Three air pushers stand on a 2 mm perforated steel deck that is too soft for them. Design what stiffens it from below.

Datum is the deck's middle, x right, y rear. Each pusher has two posts with 35 x 8 mm feet, at x = -41.25, 52.5 and 146.25, y = 93.75 and 176.25. Each foot takes two M4 screws from below, at ±11.25 mm in x, and has a 4 mm dowel in its middle that reaches 5 mm below the deck's underside. The dowels must set the posts' positions; the deck's own holes are loose. A wiring duct needs M4 threads at (-22.5, 116.25) and (135, 116.25), screwed from above. A hose grommet with a 19 mm lip sits at (105, 161.25).

Free room: x -70 to 175, y 65 to 187, and 6.3 mm down to the hoses. A blocked pusher gives 121 N at 138 mm above the deck. Fifty a year.

Each blocked pusher puts 121 N x 0.138 m = 16.7 N m into the deck. One plate under all six feet spreads it and also holds the three pushers in line. The hoses leave 6.3 mm, so the plate is 6 mm 6061-T6. For equal width that is about nine times as stiff as 2 mm steel: 27 times from thickness, a third from modulus.

The outline is 227.5 x 104.25 mm with 6 mm corners, enough to reach past every foot. Laser cutting gives the outline and a 26 mm window that clears the grommet's lip by 3.5 mm all round.

The holes are drilled in a jig, since they set the pushers' positions. Twelve are 4.5 mm for screws. Six are 4.1 mm for the dowels, with a small countersink on the upper face where the pins enter. Two M4 threads take the duct. No hole needs a second side.

CAD program (CadQuery, mm):

```python
"""Ejector brace: x and y count from the deck's middle, and z = 0 is the plate's upper face, against the deck's underside."""

import cadquery as cq

CLEAR = {3: 3.4, 4: 4.5, 5: 5.5}
LEAD_IN = 0.4
PIN_D = 4  # ISO 2338 dowels
DOWEL_PLAY = 0.1
GRID = 7.5
GROMMET_D = 19
BRACE_T, BRACE_R, BRACE_REACH, BRACE_MARGIN = 6, 6, 186, 20  # the plate under the deck that carries the posts' moments
CONVEYOR_X = 7 * GRID
UPRIGHT_T = 8
UPRIGHT_SPAN = 11 * GRID
UPRIGHT_SCREWS = 3 * GRID
EJECTOR_Y, EJECTOR_XS = 23.5 * GRID, [CONVEYOR_X + 12.5 * GRID * k for k in (-1, 0, 1)]
ARM_Y = EJECTOR_Y - UPRIGHT_SPAN - UPRIGHT_T / 2
DUCT_Y = 15.5 * GRID
DUCT_SCREW_XS = (-26 * GRID, -3 * GRID, 18 * GRID)
HOSE_GROMMET = (14 * GRID, 21.5 * GRID)


def pair(span):
    return (-span / 2, span / 2)


EJECTOR_PINS = [(x, y) for y in (EJECTOR_Y, EJECTOR_Y - UPRIGHT_SPAN) for x in EJECTOR_XS]
EJECTOR_FEET = [(x + dx, y) for x, y in EJECTOR_PINS for dx in pair(UPRIGHT_SCREWS)]
BRACED_SCREWS = [(x, DUCT_Y) for x in DUCT_SCREW_XS]  # from above; only the last two go into this plate
THREAD_D = 4

EJECTOR_BRACE = [
    (EJECTOR_XS[0] - BRACE_MARGIN, ARM_Y - UPRIGHT_T), (EJECTOR_XS[-1] + BRACE_MARGIN, ARM_Y - UPRIGHT_T),
    (EJECTOR_XS[-1] + BRACE_MARGIN, BRACE_REACH), (EJECTOR_XS[0] - BRACE_MARGIN, BRACE_REACH),
]
GROMMET_WINDOW = GROMMET_D + 7

plate = (
    cq.Workplane("XY")
    .polyline(EJECTOR_BRACE).close()
    .extrude(-BRACE_T)
    .edges("|Z").fillet(BRACE_R)
    .faces(">Z").workplane(origin=(0, 0, 0))
    .pushPoints([HOSE_GROMMET]).hole(GROMMET_WINDOW)
    .faces(">Z").workplane(origin=(0, 0, 0))
    .pushPoints(EJECTOR_FEET).hole(CLEAR[4])
    .faces(">Z").workplane(origin=(0, 0, 0))
    .pushPoints(EJECTOR_PINS).cskHole(PIN_D + DOWEL_PLAY, PIN_D + DOWEL_PLAY + 2 * LEAD_IN, 90)
    .faces(">Z").workplane(origin=(0, 0, 0))
    .pushPoints(BRACED_SCREWS[1:]).hole(THREAD_D)
)

result = plate
```
